This arm holds a small industrial camera, looking straight down, in front of a sheet-steel column. 300 a year.

- Column: a flat face with two M4 threads, level with each other, 45 mm apart.
- Camera: 32 mm wide. Its flat back is parallel to the column, 23 mm in front of it. Two M3 threads, 4.6 mm deep and 16 mm apart, are centred between the column's threads and level with them. The camera's lower face is 12 mm below that level.
- The lens points down into a fixed ring 48 mm below the screws, with only 1.5 mm of play all round.
- The column's screws are tightened from the front, with the camera already on the arm.
- Load: camera and lens, 135 g, with their centre 39 mm from the column.
- A cable grommet on the column limits the arm to 40 mm on one side of the middle.
- Dry room air, 5 to 40 °C.

The load is only 1.3 N x 39 mm = 51 N mm; what matters is that the lens meets its ring. So the arm is a solid block of 6061 aluminium with two milled faces, 23 mm apart, anodised black.

All the screws lie on one level, so only the height of the faces keeps the camera from nodding. They are 24 mm high. A gap of 0.1 mm at an edge, 12 mm from the screws, would move the lens 0.1 x 48 / 12 = 0.4 mm at the ring, well within its 1.5 mm.

The block is 28 mm wide, with a flange of 60 x 5 mm at the column. The flange puts the M4 heads outside the 32 mm camera, where a key reaches past it.

The camera's M3 screws enter from the column side, before the arm is mounted. Counterbores 7 mm deep leave 16 mm of grip, so a 20 mm screw enters the camera by 4 mm and can't bottom in its 4.6 mm thread.

CAD program (OpenSCAD, mm):

```openscad
// Camera arm, drawn lying on its column face: z points from the column to the camera, and y up.
// The origin is on the column's face, midway between its two threads.

$fn = 96;

M3_CLEAR = 3.4;
M4_CLEAR = 4.5;
SIDES = [-1, 1];
COLUMN = -36;
AXIS = 3;
CAMERA = 32;
ARM_LONG = AXIS - CAMERA / 2 - COLUMN;
ARM_HIGH = 24;
ARM_WIDE = 28;
ARM_FLANGE = 5;
ARM_FLANGE_WIDE = 60;
ARM_PITCH = 45;
CAMERA_PITCH = 16;
ARM_GRIP = 16;
eps = 0.01;

module rectangle_rounded(x, y, r) {
    offset(r) square([x - 2 * r, y - 2 * r], center = true);
}

module arm() {
    difference() {
        union() {
            linear_extrude(ARM_FLANGE)
                rectangle_rounded(ARM_FLANGE_WIDE, ARM_HIGH, 2);
            linear_extrude(ARM_LONG)
                square([ARM_WIDE, ARM_HIGH], center = true);
        }
        for (s = SIDES) {
            translate([s * ARM_PITCH / 2, 0, -eps])
                cylinder(d = M4_CLEAR, h = ARM_FLANGE + 2 * eps);
            translate([s * CAMERA_PITCH / 2, 0, -eps]) {
                cylinder(d = M3_CLEAR, h = ARM_LONG + 2 * eps);
                cylinder(r = 3.25, h = ARM_LONG - ARM_GRIP + eps);
            }
        }
    }
}

arm();
```
